The power connector of a hosed-down servo motor has to stand clear of the motor body, with room below it to bend and join four leads. Below is a flat seat, 44 mm long, with two M4 threads 10.5 mm either side of the centre; a Ø8 lead hole 8 mm behind the centre and an earth screw 6.5 mm ahead of the centre and 5 mm to one side must stay open. Above comes a 42 mm square receptacle with a gasket, four M4 screws 8 mm long on a 30 mm square, and solder cups that hang 8 mm below its flange within Ø24. Up to 35 mm of height is free. The part must be earthed through its fixing screws, and 20,000 a year are wanted.

I make it a hollow block in die-cast A380, 22.1 mm high. That leaves about 14 mm under the solder cups for the leads and the earth screw. The Ø32 bore narrows at the foot to two ears, 8.4 mm wide and 4.5 mm thick, which take the fixing screws. The space between them stays open for the leads.

With the screws inside the bore, one O-ring round them seals the foot and the screws need no seals. Its groove is Ø34.6 inside, slightly larger than a 34 mm ring, so the stretched ring stays in while the part is turned over. The groove is 1.2 mm deep for 1.5 mm cord, and the foot seats metal to metal. Serrated washers under the screw heads bite through to bare metal for the earth. Pockets from below core out the corners under the M4 threads, which would otherwise be thick lumps.

The model, in CadQuery:

```python
"""Pedestal. It seats metal to metal on the housing, with its two screws inside the O-ring."""

from math import radians, tan
import cadquery as cq

FRAME = 111
DRAFT, CORE_DRAFT = 1, 2.5  # degrees by which the casting's outer sides and its cored holes lean
GROOVE_W = 2
GROOVE_DEPTH = 1.2
SOCKET_W = 42
SOCKET_PITCH = 30
SOCKET_HOLE = 4.5
SOCKET_EDGE = 0.5
POWER_Y = 77.7
GASKET_SET = 0.4
SOCKET_THREAD = 7.5
SEAT_Y = FRAME / 2 - 0.3
PEDESTAL_H = POWER_Y - SEAT_Y - GASKET_SET
PEDESTAL_BORE, PEDESTAL_RING, EAR_X, EAR_W, EAR_T, POCKET_X, POCKET_D = 32, 34, 10.5, 8.4, 4.5, 16.5, 5
PEDESTAL_GROOVE = PEDESTAL_RING + 0.6  # stretches its O-ring, which then stays in


def slope(depth, angle):
    return depth * tan(radians(angle))


EARS = [(EAR_X, 0), (-EAR_X, 0)]


def drilled_depth(pitch, depth):
    """Full-diameter depth of the core hole under a blind thread."""
    return depth + 2 * pitch


def tapped_hole(size, pitch, depth):
    """A blind tapped hole with its drill point, going down from z = 0."""
    core, drilled = (size - pitch) / 2, drilled_depth(pitch, depth)
    return (
        cq.Workplane("XZ")
        .polyline([(0, 0), (size / 2, 0), (size / 2, -depth), (core, -depth), (core, -drilled), (0, -drilled - slope(core, 20))])
        .close()
        .revolve(360, (0, 0, 0), (0, 1, 0))
    )


def pedestal_body():
    """As cast: a hollow block with two ears inside its foot and a pocket under each corner."""
    foot, deep = SOCKET_W + slope(PEDESTAL_H, DRAFT), PEDESTAL_H - EAR_T
    block = cq.Sketch().rect(foot, foot).vertices().fillet(2 * SOCKET_EDGE)
    body = cq.Workplane("XY").placeSketch(block).extrude(PEDESTAL_H, taper=DRAFT)
    # Bore, the window between the ears, and pockets
    bore = (
        cq.Workplane("XY", origin=(0, 0, PEDESTAL_H))
        .circle(PEDESTAL_BORE / 2)
        .extrude(-deep, taper=CORE_DRAFT)
    )
    outline = (
        cq.Sketch()
        .circle(PEDESTAL_BORE / 2 - 1.2)
        .push([(2 * EAR_X, 0), (-2 * EAR_X, 0)])
        .slot(2 * EAR_X, EAR_W, mode="s")
        .reset()
        .vertices(">X or <X")
        .fillet(1)
    )
    window = (
        cq.Workplane("XY", origin=(0, 0, EAR_T))
        .placeSketch(outline)
        .extrude(-EAR_T, taper=CORE_DRAFT)
    )
    pockets = (
        cq.Workplane("XY")
        .rarray(2 * POCKET_X, 2 * POCKET_X, 2, 2)
        .circle(POCKET_D / 2)
        .extrude(2 * POCKET_D, taper=3)
    )
    return body.cut(bore).cut(window).cut(pockets)


def make_ring(outside, inside, height):
    return cq.Workplane("XY").circle(outside / 2).circle(inside / 2).extrude(height)


# O-ring groove and screw holes
groove = make_ring(PEDESTAL_GROOVE + 2 * GROOVE_W, PEDESTAL_GROOVE, GROOVE_DEPTH)
ear_holes = cq.Workplane("XY").pushPoints(EARS).circle(SOCKET_HOLE / 2).extrude(EAR_T)
thread = tapped_hole(4, 0.7, SOCKET_THREAD).val()
socket_holes = (
    cq.Workplane("XY", origin=(0, 0, PEDESTAL_H))
    .rarray(SOCKET_PITCH, SOCKET_PITCH, 2, 2)
    .eachpoint(lambda loc: thread.moved(loc))
)

result = pedestal_body().cut(groove).cut(ear_holes).cut(socket_holes)
```
